The girder of a lifting beam comes apart for painting and transport. This piece ends a girder section and joins it to the next one.

Datum: the girder's middle line, at the level of the rails' top.

- It closes two box rails, 150 wide and 350 mm high, centred 225 mm to each side.
- It meets a matching face on the next section, and the joint must go back in line after it is taken apart.
- Two 34 mm hoses pass 40 mm to each side, 236 mm down. Cables pass near the middle, 116 mm down.
- Bending across the joint: up to 17 kN m. Shear: about 8 kN.
- The parked lifter, 2,700 kg, rests on trestles under its two joints. The rails must not touch them.
- Twelve a year.

The joint must carry bending, line up again and serve as a foot. I use a 20 mm S355 plate, 770 × 390 mm, plasma cut. It stands 20 mm below the rails, so the trestles bear on its edge.

Eight M20 bolts sit in two rows 270 mm apart, beside the rails where a spanner reaches. The bending puts 17,000 / 270 / 4 ≈ 16 kN on each. The outer bolts are 45 mm from the rail's face; on a 90 mm strip of plate that is about 120 MPa, well under yield.

Two 16 mm holes at mid-height take spring pins, which bring the sections back in line. All holes are drilled after welding, since the heat would shift them.

A middle window of 150 × 250 mm passes hoses and cables. Two more, 110 × 300 mm, take out metal over the hollow rails, about 5 kg each.

The part in FreeCAD (millimetres):

```python
"""Splice flange. It lies flat: y is the height from the rails' top, and z runs along the girder."""

import FreeCAD as App
import Part
from FreeCAD import Vector

M20 = (20, 2.5)
CLEARANCE = {M20: 22}
RAIL_H = 350
RAIL_X = 225
FLANGE_T = 20
FLANGE_X, FLANGE_RIM, FLANGE_R = 385, 20, 20  # the lifter is parked with the rims of its two splices on the hall's trestles, its seals in the air
SPLICE_BOLTS = [(s * x, z) for s in (1, -1) for x in (345, 112) for z in (-40, -310)]
SPLICE_PINS, SPLICE_PIN_D = [(s * 345, -RAIL_H / 2) for s in (1, -1)], 16
RAIL_WINDOW, MAIN_WINDOW = (110, 300), (150, 250)


def rounded_plate(x, y, width, height):
    """Plate centred on x, y, with its upright edges rounded."""
    box = Part.makeBox(width, height, FLANGE_T, Vector(x - width / 2, y - height / 2, 0))
    upright = [e for e in box.Edges if e.BoundBox.ZLength > FLANGE_T / 2]
    return box.makeFillet(FLANGE_R, upright)


def hole(x, y, diameter):
    return Part.makeCylinder(diameter / 2, FLANGE_T, Vector(x, y, 0))


bottom = -RAIL_H - FLANGE_RIM
plate = rounded_plate(0, (FLANGE_RIM + bottom) / 2, 2 * FLANGE_X, FLANGE_RIM - bottom)

cuts = [rounded_plate(x, -RAIL_H / 2, *RAIL_WINDOW) for x in (RAIL_X, -RAIL_X)]
cuts.append(rounded_plate(0, -RAIL_H / 2, *MAIN_WINDOW))
cuts += [hole(x, z, CLEARANCE[M20]) for x, z in SPLICE_BOLTS]
cuts += [hole(x, z, SPLICE_PIN_D) for x, z in SPLICE_PINS]

result = plate.cut(cuts)
Part.show(result)
```
